Eight spring contacts in a network jack must be held at 1.02 mm pitch while they are soldered to a board and then for life, in a piece that also guides and stops the plug; 1,000,000 a year, UL 94 V-0. From the middle of the jack's lower front edge (y back, z up), the contacts cross to the board's face at y = 16.7, alternately at z = 13.6 and 11.8, and the piece slides from behind into a chamber 11.9 mm wide with its ceiling at z = 14.6, rising 0.5° rearward, and side shelves 1 mm wide at z = 13 from y = 1.4 to 4.2. The plug, 11.68 mm wide with its top just under z = 11, must meet a stop at y = 8.45 that bears 20 N, while a door sweeps a 9.71 mm radius about y = z = 1.9 below.

Soldering heat and a fixed pitch call for glass-filled PBT V0, moulded directly round the contacts. The mould then sets the pitch, and no separate step is needed to fix them. The shape has no undercuts, so the mould needs no slides.

A bar 1.2 mm thick grips the contacts and stands 0.2 mm off the board, clear of the solder lands. Two rails, 1.2 mm wide, bear on the board and run forward under the ceiling. Their noses lie 0.05 mm above the shelves, which keeps the long piece level.

Each rail carries a cheek that stops the plug's upper corner. The cheek ends at z = 9.3, where its lower front corner is 9.88 mm from the door's axis and clears the sweep by about 0.17 mm. That leaves under 4 mm² of contact on the plug, or about 6 MPa at 20 N.

The part in CadQuery (millimetres):

```python
"""Carrier."""

from math import cos, radians, sin, tan
import cadquery as cq

DRAFT = 0.5
SLOPE = tan(radians(DRAFT))
GAP = 0.05
CORNER_R = 0.4
SEAM_Y = 16.7
PORT_W = 11.9
PORT_TOP = 11
CATCH_Y = 2.4
BODY_ROOM = 6.05
FACE_T = 1.4
CEILING = 14.6
SHELF_Z = 13
WAYS, PITCH = 8, 1.02
STRIP_T, BEND_R, CONTACT_W, WAIST_W = 0.46, 1.4, 0.4, 0.66  # the edges that enter the plug's slots are coined round
TOUCH_Y, TOUCH_Z, BEAM_ANGLE, RISER_ANGLE = 7.4, 9.55, 15, 80  # the round corner of a plug's blade lifts the beam here by 0.6
WAIST_TAPER, TAIL_OUT = 0.4, 0.6
HIGH, LOW = (11.7, 13.6), (13.4, 11.8)  # y of the knee, z of the tail
CONTACT_XS = [(n - (WAYS - 1) / 2) * PITCH for n in range(WAYS)]
BAR_Y, BAR_Z, STAND_OFF = 15.3, 10.8, 0.2
RAIL_X, RAIL_TIP_Y, RAIL_NOSE_Y, RAIL_Y = 4.7, 1.7, 4.7, 6.5
PLUG_STOP_Y, PLUG_STOP_Z, PLUG_STOP_L = CATCH_Y + BODY_ROOM, 9.3, 1.5
BOARD_T = 1.6
BOARD_BACK = SEAM_Y + BOARD_T


def both_sides(half):
    """Completes corners that are symmetric about their second axis."""
    return half + [(-u, v) for u, v in reversed(half)]


def rib(corners, x0, x1):
    """Extrudes a side outline of (y, z) corners from x0 to x1."""
    return cq.Workplane("YZ", origin=(x0, 0, 0)).polyline(corners).close().extrude(x1 - x0)


def ceiling(y):
    return CEILING + (y - FACE_T) * SLOPE


def make_tail(row):
    """A contact's tail with the bend into its riser, the part that the bar holds."""
    knee_y, tail_z = row
    beam, riser = radians(BEAM_ANGLE), radians(RISER_ANGLE)
    knee_z = TOUCH_Z + STRIP_T / 2 / cos(beam) + (TOUCH_Y - knee_y) * tan(beam)
    bend_y = knee_y + (tail_z - knee_z) / tan(riser) + (BEND_R + STRIP_T / 2) * tan(riser / 2)
    bend_z = tail_z - STRIP_T / 2 - BEND_R
    outer_r = BEND_R + STRIP_T
    end_y = BOARD_BACK + TAIL_OUT

    def on_bend(r, angle):
        return bend_y - r * sin(angle), bend_z + r * cos(angle)

    strip = (
        cq.Workplane("YZ")
        .moveTo(end_y, bend_z + BEND_R)
        .lineTo(bend_y, bend_z + BEND_R)
        .threePointArc(on_bend(BEND_R, riser / 2), on_bend(BEND_R, riser))
        .lineTo(*on_bend(outer_r, riser))
        .threePointArc(on_bend(outer_r, riser / 2), on_bend(outer_r, 0))
        .lineTo(end_y, bend_z + outer_r)
        .close()
        .extrude(PITCH / 2, both=True)
    )

    # Narrow in the board, and wide where it is bent most
    edge = [(CONTACT_W / 2, end_y), (CONTACT_W / 2, SEAM_Y), (WAIST_W / 2, SEAM_Y - WAIST_TAPER), (WAIST_W / 2, knee_y)]
    return strip.intersect(cq.Workplane("XY").polyline(both_sides(edge)).close().extrude(CEILING))


# Bar round the contacts, clear of the board's lands
carrier = rib(
    [(BAR_Y, BAR_Z), (SEAM_Y - STAND_OFF, BAR_Z), (SEAM_Y - STAND_OFF, ceiling(BAR_Y)), (BAR_Y, ceiling(BAR_Y))],
    -RAIL_X,
    RAIL_X,
)
tails = make_tail(HIGH), make_tail(LOW)
for n, x in enumerate(CONTACT_XS):
    carrier = carrier.cut(tails[n % 2].translate((x, 0, 0)))

# Rails lie under the ceiling with their noses on the shelves; they guide the plug, and stop it with a cheek
nose = [(RAIL_TIP_Y, ceiling(RAIL_TIP_Y)), (RAIL_TIP_Y, SHELF_Z + GAP), (RAIL_NOSE_Y, SHELF_Z + GAP), (RAIL_Y, PORT_TOP)]
cheek = [(PLUG_STOP_Y, PORT_TOP), (PLUG_STOP_Y, PLUG_STOP_Z), (PLUG_STOP_Y + PLUG_STOP_L, PLUG_STOP_Z), (BAR_Y, BAR_Z)]
rail = (
    rib([*nose, *cheek, (SEAM_Y, BAR_Z), (SEAM_Y, ceiling(BAR_Y)), (BAR_Y, ceiling(BAR_Y))], RAIL_X, PORT_W / 2 - GAP)
    .edges("|X and <Y")
    .fillet(CORNER_R)
)
carrier = carrier.union(rail).union(rail.mirror("YZ"))

result = carrier
```
